Design the piece that ties a quadcopter's two front arms to its frame. Datum: midway between the arm hinges, on the frame's top face.

- Hinges: vertical, at x ±70 mm, on 5 mm pins with heads 12 × 2 mm. Arm axes lie 14 mm up. Each arm's eye is 18.0 mm high and stops against a flat 9.5 mm inboard of its pin. Arms fold aft.
- Load: 13 N of lift on each arm, 251 mm to the side of the middle and 110 mm ahead of the hinges.
- Locks: a sprung 5.74 mm bolt works sideways 6 mm below each arm axis. With its spring it ends 40.4 mm inboard of the hinge. Its button slides underneath, on a 5 mm neck that stands 13.8 mm inboard of the hinge when locked; it moves 2.4 mm inboard to unlock, and up to 1.4 mm outboard as the lock wears.
- Frame: M3 screws from below at (±45.5, ±7.5); the hood uses the front two from above.
- Leads: a 7.4 mm sleeve, 5 mm aft of and 1.4 mm above each arm axis; they drop through the middle.
- Body: 117 mm wide, with side openings 55 × 28.5 mm to fill.

Sixty a year, outdoors.

Both hinges must stay parallel under lift and fit ground pins, so I mill one piece from 6061-T6 and paint it. At 60 a year that needs no tool. Bores, threads and clevis faces are masked: 0.05 mm of paint a side would close the lock bore's 0.06 mm of play and halve the eye's.

Each clevis is 18.2 mm wide, which leaves the 18.0 mm eye 0.2 mm of play. A lead-in at the lug tips helps the arm in. The lugs are 4.9 mm thick, with 2.9 mm left under the pin's sunk head.

A beam 24 mm wide and 12.5 mm high joins them. It stays solid beyond x ±25 mm, where the lock bores and screws lie. Between, it is a trough with 2 mm walls and floor, and a 42 × 12 mm slot lets the leads drop. That is the weak section of the beam: 13 N × 205 mm = 2.7 N m, over about 130 mm³, is 20 MPa, far below yield. The lift also acts 110 mm ahead of the beam, which twists each end by 1.4 N m; the frame screws there, 15 mm apart, take that as about 95 N, outboard of the trough.

End plates 54 mm long and 2 mm thick fill the body's openings. The trough's corners have a 3.5 mm radius for the cutter.

The part in FreeCAD (millimetres):

```python
"""Front yoke. Both front lugs on one beam. The brief's datum lies at (0, 125, 107) here; y points forward and z up."""

import math
import FreeCAD as App
import Part
from FreeCAD import Vector

SEAM_Z = 107  # seam of mid shell and top shell, top of the frame
LEAD_IN = 0.3  # at the mouth of a bore that fits
BODY_HALF = 58.5
FRONT_PIVOT = (70, 125)
YOKE_H = 28
FRONT_Z = SEAM_Z + YOKE_H / 2
LUG_R = 12.5
LUG_FLANK = 30
LUG_BLEND = 9
CLEVIS_HALF, CLEVIS_FLOOR, CLEVIS_RAMP = 9.1, 9.5, 1  # from the arm's axis, from the pin, and the lead-in at each lug's tip
PIN_D = 5
PIN_HEAD_H = 2
PIN_SEAT_D = 13
LOCK_D = 5.8
LOCK_L = 19
LOCK_OFF = 6
LOCK_TIP_AT, LOCK_SCREW_AT, LOCK_TRAVEL, LOCK_WEAR = 7.2, 13.8, 2.4, 1.4  # from the hinge pin; the way back, and the way on that takes up play and wear
LOCK_NECK_D = 5
LOCK_SLOT_W = 5.2
SPRING_FITTED = 14.2
LOCK_BORE_END = LOCK_TIP_AT + LOCK_L + SPRING_FITTED
WIRE_HOLE_D, WIRE_HOLE_L, WIRE_HOLE_ASIDE, WIRE_HOLE_OFF = 7.5, 6, 5, 1.4
YOKE_STEP = 1.5
YOKE_WALL = 2
YOKE_CORNER = 3.5
BEAM_HALF, BEAM_BLOCK_X, BEAM_SLOT, END_PLATE_HALF = 12, 25, (42, 12), 27  # front yoke
YOKE_SCREW_X = 45.5
FRONT_YOKE_SCREWS = [(s * YOKE_SCREW_X, FRONT_PIVOT[1] + y) for s in (-1, 1) for y in (-7.5, 7.5)]


def block(xs, ys, zs):
    """A box between two values on each axis."""
    size = [abs(b - a) for a, b in (xs, ys, zs)]
    return Part.makeBox(*size, Vector(min(xs), min(ys), min(zs)))


def posts(points, d, z0, z1):
    """Bosses, or holes, from z0 to z1."""
    return [Part.makeCylinder(d / 2, abs(z1 - z0), Vector(x, y, min(z0, z1))) for x, y in points]


def lead_in(points, d, z):
    """Chamfers the mouths of bores in a face that lies at z."""
    return [Part.makeCone(d / 2, d / 2 + LEAD_IN, LEAD_IN, Vector(x, y, z - LEAD_IN)) for x, y in points]


def rounded(corners, z):
    """A face at z through corners (x, y, radius)."""
    points = [Vector(x, y, z) for x, y, _ in corners]
    arcs = []
    for i, (x, y, radius) in enumerate(corners):
        p = points[i]
        if not radius:
            arcs.append((p, None, p))
            continue
        back = (points[i - 1] - p).normalize()
        ahead = (points[(i + 1) % len(points)] - p).normalize()
        half = back.getAngle(ahead) / 2
        inward = (back + ahead).normalize()
        reach = radius / math.tan(half)
        middle = p + inward * (radius / math.sin(half) - radius)
        arcs.append((p + back * reach, middle, p + ahead * reach))
    edges = []
    for i, (start, middle, end) in enumerate(arcs):
        if middle is not None:
            edges.append(Part.Arc(start, middle, end).toShape())
        edges.append(Part.LineSegment(end, arcs[(i + 1) % len(arcs)][0]).toShape())
    return Part.Face(Part.Wire(edges))


def both_sides(corners):
    return corners + [(-x, y, r) for x, y, r in reversed(corners)]


def lock_slot(pivot, side, z):
    """The slot that a lock's button slides in; its inner end stops the button."""
    first, last = LOCK_SCREW_AT - LOCK_WEAR, LOCK_SCREW_AT + LOCK_TRAVEL - (LOCK_SLOT_W - LOCK_NECK_D) / 2
    x0, x1 = sorted((side * (pivot[0] - first), side * (pivot[0] - last)))
    y, r = pivot[1], LOCK_SLOT_W / 2
    a, b, c, d = Vector(x0, y - r, z), Vector(x1, y - r, z), Vector(x1, y + r, z), Vector(x0, y + r, z)
    return Part.Face(Part.Wire([
        Part.LineSegment(a, b).toShape(),
        Part.Arc(b, Vector(x1 + r, y, z), c).toShape(),
        Part.LineSegment(c, d).toShape(),
        Part.Arc(d, Vector(x0 - r, y, z), a).toShape(),
    ]))


def clevises(pivot, z, lock_way, fold_way):
    """The cuts for both clevises of a yoke. lock_way: the lock lies above (1) or below (-1) the arm's axis; fold_way: the arms fold toward +y or -y."""
    x, y = pivot
    cuts = []
    for side in (-1, 1):
        cuts.append(block((side * (x - CLEVIS_FLOOR), side * (x + 20)), (y - 50, y + 50), (z - CLEVIS_HALF, z + CLEVIS_HALF)))
        mouth = [(x + LUG_R + out * CLEVIS_RAMP, CLEVIS_HALF + (1 + out) * CLEVIS_RAMP) for out in (-1, 1)]
        mouth = [(side * u, z + v) for u, v in mouth] + [(side * u, z - v) for u, v in reversed(mouth)]
        outline = Part.makePolygon([Vector(u, y - LUG_R, v) for u, v in mouth + mouth[:1]])
        cuts.append(Part.Face(outline).extrude(Vector(0, 2 * LUG_R, 0)))
        cuts.append(lock_slot(pivot, side, z + lock_way * (LOCK_OFF + 1)).extrude(Vector(0, 0, lock_way * YOKE_H / 2)))
        inward = Vector(-side, 0, 0)
        floor = side * (x - CLEVIS_FLOOR)
        cuts.append(Part.makeCylinder(LOCK_D / 2, LOCK_BORE_END - CLEVIS_FLOOR, Vector(floor, y, z + lock_way * LOCK_OFF), inward))
        wire_hole = Vector(floor, y + fold_way * WIRE_HOLE_ASIDE, z - lock_way * WIRE_HOLE_OFF)
        cuts.append(Part.makeCylinder(WIRE_HOLE_D / 2, WIRE_HOLE_L, wire_hole, inward))
        cuts.append(Part.makeCone(WIRE_HOLE_D / 2, 0, 0.3 * WIRE_HOLE_D, wire_hole + inward * WIRE_HOLE_L, inward))
    pins = [(-x, y), (x, y)]
    cuts += posts(pins, PIN_D, z - YOKE_H / 2, z + YOKE_H / 2)
    cuts += posts(pins, PIN_SEAT_D, z + YOKE_H / 2 - PIN_HEAD_H, z + YOKE_H / 2)
    cuts += lead_in(pins, PIN_D, z + YOKE_H / 2 - PIN_HEAD_H)
    return cuts


def front_yoke_plan(z):
    x, y = FRONT_PIVOT
    apex = x + LUG_R / math.sin(math.radians(LUG_FLANK))
    root, plate = (apex - BODY_HALF) * math.tan(math.radians(LUG_FLANK)), BODY_HALF - YOKE_WALL
    aft = [(plate, -BEAM_HALF, 4.5), (plate, -END_PLATE_HALF, 0), (BODY_HALF, -END_PLATE_HALF, 0), (BODY_HALF, -root, LUG_BLEND)]
    side = aft + [(apex, 0, LUG_R)] + [(u, -v, r) for u, v, r in reversed(aft)]
    return rounded(both_sides([(u, y + v, r) for u, v, r in side]), z)


def front_yoke_pockets():
    """(face, depth): the trough of the beam, and the window that the motor leads drop through."""
    y, top = FRONT_PIVOT[1], FRONT_Z - YOKE_STEP
    pocket = lambda half, wide: rounded(both_sides([(half, y - wide, YOKE_CORNER), (half, y + wide, YOKE_CORNER)]), top)
    depth = YOKE_H / 2 - YOKE_STEP
    return [(pocket(BEAM_BLOCK_X, BEAM_HALF - YOKE_WALL), depth - YOKE_WALL), (pocket(BEAM_SLOT[0] / 2, BEAM_SLOT[1] / 2), depth)]


y = FRONT_PIVOT[1]
yoke = front_yoke_plan(SEAM_Z).extrude(Vector(0, 0, YOKE_H))
cuts = [block((YOKE_WALL - BODY_HALF, BODY_HALF - YOKE_WALL), (y - 30, y + 30), (FRONT_Z - YOKE_STEP, 140))]
for face, depth in front_yoke_pockets():
    cuts.append(face.extrude(Vector(0, 0, -depth)))
cuts += clevises(FRONT_PIVOT, FRONT_Z, -1, -1)
cuts += posts(FRONT_YOKE_SCREWS, 3, SEAM_Z, FRONT_Z)
for tool in cuts:
    yoke = yoke.cut(tool)

result = yoke.removeSplitter()
Part.show(result)
```
